- Job: passes the turning motor's torque to the hollow input sleeve of a robot's main reducer.
- Datum: the sleeve's end face, on the turning axis; heights upward.
- Sleeve: pilot Ø66, 3 mm high, with six M5 threads on Ø80.
- Pinion: 26 teeth, module 2, 20°, axis 112 mm away, teeth from −1 to 17 mm.
- Upper support: ball bearing 65 × 85 × 10 mm, from 19 to 29 mm; its outer ring floats.
- A fixed Ø55 cable tube runs through the middle.
- The housing's ceiling is at 21 mm, outside the bearing.
- Peak torque 76 N m, about 900 rpm, in grease.
- 400 a year.

The 112 mm centres and the 26-tooth pinion fix this gear at 86 teeth. Peak tooth force is 76 / 0.086 = 880 N. Over a 16 mm face that is about 65 MPa of root bending, so wear matters more than strength. The gear is turned and hobbed from 16MnCr5, then case-hardened.

The pinion's teeth overhang this face by 1 mm at each side, so small height errors don't narrow the contact.

A Ø58 bore clears the cable tube by 1.5 mm all round. The pilot recess and the bearing seat are ground after hardening, because they set how true the teeth run. A Ø69 shoulder touches only the bearing's inner ring.

Six Ø24 holes lighten the web and leave 9.5 mm under the tooth roots. The screw heads are sunk, and three smaller holes take a puller.

The part in build123d (millimetres):

```python
"""Centre gear."""

import math
from collections import namedtuple
from build123d import *

LEAD = 0.5  # lead-in chamfer of seats and spigots
SNUG = 0.01
CLEARANCE = {3: 3.4, 4: 4.5, 5: 5.5, 6: 6.6, 8: 9, 10: 11, 12: 13.5}
COUNTERBORE = {3: 6, 4: 8, 5: 10, 6: 11, 8: 15, 10: 18, 12: 20}


def point(axis, s, u=0, v=0):
    return Vector(*{"X": (s, u, v), "Y": (u, s, v), "Z": (u, v, s)}[axis[-1]])


def sign(face):
    return -1 if face[0] == "-" else 1


def polar(r, angle, at=(0, 0)):
    return (at[0] + r * math.cos(math.radians(angle)), at[1] + r * math.sin(math.radians(angle)))


def ring(count, circle_d, start=0, at=(0, 0)):
    return [polar(circle_d / 2, start + k * 360 / count, at) for k in range(count)]


def disc(d, at=(0, 0)):
    return [(*at, d / 2)]


def grown(outline, by):
    return [(u, v, r + by) for u, v, r in outline]


def arcs(outline):
    """Each corner of an outline as (u, v, r, first angle, sweep)."""
    if len(outline) == 1:
        return [(*outline[0], 0, 360)]
    normals = [math.degrees(math.atan2(b[1] - a[1], b[0] - a[0]) - math.acos((a[2] - b[2]) / math.dist(a[:2], b[:2]))) for a, b in zip(outline, outline[1:] + outline[:1])]
    return [(*c, come, (go - come) % 360 - 360 * (c[2] < 0)) for c, come, go in zip(outline, normals[-1:] + normals[:-1], normals)]


def sketch(axis, s, outline):
    if len(outline) == 1:
        return Face(Wire.make_circle(outline[0][2], Plane(point(axis, s, *outline[0][:2]), x_dir=point(axis, 0, 1), z_dir=point(axis, 1))))
    corners = [[point(axis, s, *polar(r, first + k * sweep / 2, (u, v))) for k in range(3)] for u, v, r, first, sweep in arcs(outline)]
    edges = []
    for here, after in zip(corners, corners[1:] + corners[:1]):
        if (here[0] - here[2]).length > 1e-6:
            edges.append(Edge.make_three_point_arc(*here))
        if (here[2] - after[0]).length > 1e-6:
            edges.append(Edge.make_line(here[2], after[0]))
    return Face(Wire(edges))


def pad(axis, a, b, outline, mode=Mode.ADD):
    return extrude(sketch(axis, a, outline), abs(b - a), dir=point(axis, 1 if b > a else -1), mode=mode)


def tapered(axis, outline, levels, edge=0, mode=Mode.ADD):
    """The outline drawn through levels (s, inset); edge rounds the last one."""
    solid = loft([sketch(axis, s, grown(outline, -inset)) for s, inset in levels], ruled=True, mode=Mode.PRIVATE).solid()
    if edge:
        solid = solid.fillet(edge, solid.faces().sort_by(Axis((0, 0, 0), point(axis, levels[-1][0] - levels[0][0])))[-1].edges())
    if mode != Mode.PRIVATE:
        add(solid, mode=mode)
    return solid


def broken(profile):
    """A turned profile (diameter, s) with the chamfers (diameter, s, size) worked in."""
    points = []
    for before, here, after in zip(profile[-1:] + profile[:-1], profile, profile[1:] + profile[:1]):
        for other in (before, after) if len(here) > 2 else (None,):
            k = here[2] / math.hypot((other[0] - here[0]) / 2, other[1] - here[1]) if other else 0
            points.append(tuple(h + k * (o - h) for h, o in zip(here[:2], other or here)))
    return points


def turned(axis, profile, at=(0, 0), mode=Mode.ADD):
    section = Face(Wire.make_polygon([point(axis, s, at[0] + d / 2, at[1]) for d, s in broken(profile)]))
    return revolve(section, Axis(point(axis, 0, *at), point(axis, 1)), mode=mode)


Seat = namedtuple("Seat", "name face top floor outline lead", defaults=(0,))  # a faced area, pocket or bore; lead chamfers its mouth at top
Holes = namedtuple("Holes", "name face s spots d depth thread head sink reamed through", defaults=(0, 0, 0, 0, False, False))


def drilled(name, face, s, spots, d, depth):
    return Holes(name, face, s, spots, d, depth, through=True)


def cleared(name, face, s, spots, m, depth, sink=0):
    """Clearance holes for screws, counterbored by sink."""
    return Holes(name, face, s, spots, CLEARANCE[m], depth, head=COUNTERBORE[m] * (sink > 0), sink=sink, through=True)


def feature_solids(f):
    down = -sign(f.face)
    if isinstance(f, Seat):
        levels = [(f.top, -f.lead), (f.top + down * f.lead, 0), (f.floor, 0)]
        return [tapered(f.face, f.outline, levels, mode=Mode.PRIVATE) if f.lead else pad(f.face, f.top, f.floor, f.outline, Mode.PRIVATE)]
    mouth = f.thread or f.head
    steps = [(mouth, 0), (mouth, f.sink)] + [(f.d, f.sink), (f.d, f.depth)] * (f.depth > f.sink) if mouth else [(f.d, 0), (f.d, f.depth)]
    hole = turned(f.face, [(d, f.s + down * deep) for d, deep in [(0, 0), *steps, (0, f.depth)]], mode=Mode.PRIVATE)
    return [hole.moved(Location(point(f.face, 0, *spot))) for spot in f.spots]


def machine(features):
    for f in features:
        if isinstance(f, Seat):
            add(feature_solids(f), mode=Mode.SUBTRACT)
    for face in dict.fromkeys(f.face for f in features if isinstance(f, Holes)):
        add([hole for f in features if isinstance(f, Holes) and f.face == face for hole in feature_solids(f)], mode=Mode.SUBTRACT)


Ring = namedtuple("Ring", "bore outside width")
CENTRE_BEARING = Ring(65, 85, 10)
CENTRE_SHOULDER = 69
MODULE = 2
GEAR_TEETH = 86
BACKLASH = 0.1
CENTRE_BEARING_AT = 302


def spur_teeth(teeth, z):
    """The face of a 20 degree involute gear, with a tooth on +x."""
    pitch_r = MODULE * teeth / 2
    base_r, tip_r, root_r = pitch_r * math.cos(math.radians(20)), pitch_r + MODULE, pitch_r - 1.25 * MODULE
    involute = lambda r: math.tan(a := math.acos(min(base_r / r, 1))) - a
    half = lambda r: math.degrees((math.pi * MODULE / 2 - BACKLASH) / 2 / pitch_r + involute(pitch_r) - involute(r))
    radii = [root_r + (tip_r - root_r) * k / 6 for k in range(7)]
    edges = []
    for k in range(teeth):
        mid, step = k * 360 / teeth, 360 / teeth
        up, down = ([Vector(*polar(r, mid + side * half(r)), z) for r in radii] for side in (-1, 1))
        edges += [Edge.make_spline(up), Edge.make_three_point_arc(up[-1], Vector(*polar(tip_r, mid), z), down[-1]), Edge.make_spline(down[::-1]),
                  Edge.make_three_point_arc(down[0], Vector(*polar(root_r, mid + step / 2), z), Vector(*polar(root_r, mid + step - half(root_r)), z))]
    return Face(Wire(edges))


def spur_gear(profile, teeth, a, b):
    turned("Z", profile)
    gaps = pad("Z", a, b, disc(MODULE * (teeth + 4)), Mode.PRIVATE) - extrude(spur_teeth(teeth, a), b - a, dir=(0, 0, 1), mode=Mode.PRIVATE)
    add(gaps, mode=Mode.SUBTRACT)


GEAR_AT, GEAR_WIDTH, GEAR_BORE, GEAR_PILOT, GEAR_SPOTS = 283, 16, 58, 66, ring(6, 80)
GEAR_SHOULDER = CENTRE_BEARING_AT - GEAR_AT
CENTRE_GEAR = [(GEAR_BORE, 4), (GEAR_PILOT, 4), (GEAR_PILOT, 0, LEAD), (MODULE * (GEAR_TEETH + 2), 0), (MODULE * (GEAR_TEETH + 2), GEAR_WIDTH), (CENTRE_SHOULDER, GEAR_WIDTH), (CENTRE_SHOULDER, GEAR_SHOULDER),
               (CENTRE_BEARING.bore + SNUG, GEAR_SHOULDER), (CENTRE_BEARING.bore + SNUG, GEAR_SHOULDER + CENTRE_BEARING.width, LEAD), (GEAR_BORE, GEAR_SHOULDER + CENTRE_BEARING.width)]
CENTRE_GEAR_WORK = [cleared("sleeve", "+Z", GEAR_WIDTH, GEAR_SPOTS, 5, GEAR_WIDTH, 6), drilled("lightening", "+Z", GEAR_WIDTH, ring(6, 124, 30), 24, GEAR_WIDTH), cleared("puller", "+Z", GEAR_WIDTH, ring(3, 124), 6, GEAR_WIDTH)]

with BuildPart() as part:
    spur_gear(CENTRE_GEAR, GEAR_TEETH, 0, GEAR_WIDTH)
    machine(CENTRE_GEAR_WORK)

result = part.part
```
